A welded steel control box of 26 kg stands by its two ends in a tray that travels under a mine rail. Each end needs one foot.

Take the datum midway between the foot's two screws, level with the box's underside; mm.

- Box end: a flush vertical steel face, 12 away from the line of the screws. The foot is joined to it for good.
- Tray ledge: flat, 6 thick, directly below. Two M8 × 16 screws come up through it, 64 apart.
- The ledge's bend begins 20 beyond the screw line.
- Towards the front, the box's removable cover begins 43.5 from the datum; keep clear of it.
- Load: about 130 N, with jolts whenever the tray meets its end stops.
- Fitters reach the screws only from below.
- 80 a year.

Since the screws can be reached only from below, the thread belongs in the foot. A 16 mm screw passes the 6 mm ledge and leaves 10 mm, so a 12 mm plate holds it with 1.25 diameters of thread and no end showing. The static load of 130 N is trivial; the grip of the screws is what matters in a jolt.

The foot is a block of S235, 24 × 86 × 12, cut by laser and welded to the box's end along its 86 mm side. A width of 24 puts the screws in its middle and stops 8 mm short of the ledge's bend. The length leaves 11 mm beyond each screw's centre and ends 0.5 mm before the cover. Both M8 holes are tapped through. The two outer corners are rounded to 10 mm.

CAD program (build123d, mm):

```python
"""Box foot."""

from build123d import *

FOOT_W, FOOT_L, FOOT_H, FOOT_R, FOOT_SCREWS = 24, 86, 12, 10, (-32, 32)


def discs(places, diameter, z=0):
    with BuildSketch(Plane.XY.offset(z)) as holes:
        with Locations(*places):
            Circle(diameter / 2)
    return holes.sketch


with BuildPart() as foot:
    Box(FOOT_W, FOOT_L, FOOT_H, align=(Align.CENTER, Align.CENTER, Align.MIN))
    fillet(foot.edges().filter_by(Axis.Z).group_by(Axis.X)[-1], FOOT_R)
    extrude(discs([(0, y) for y in FOOT_SCREWS], 8), FOOT_H, mode=Mode.SUBTRACT)  # M8

result = foot.part
```
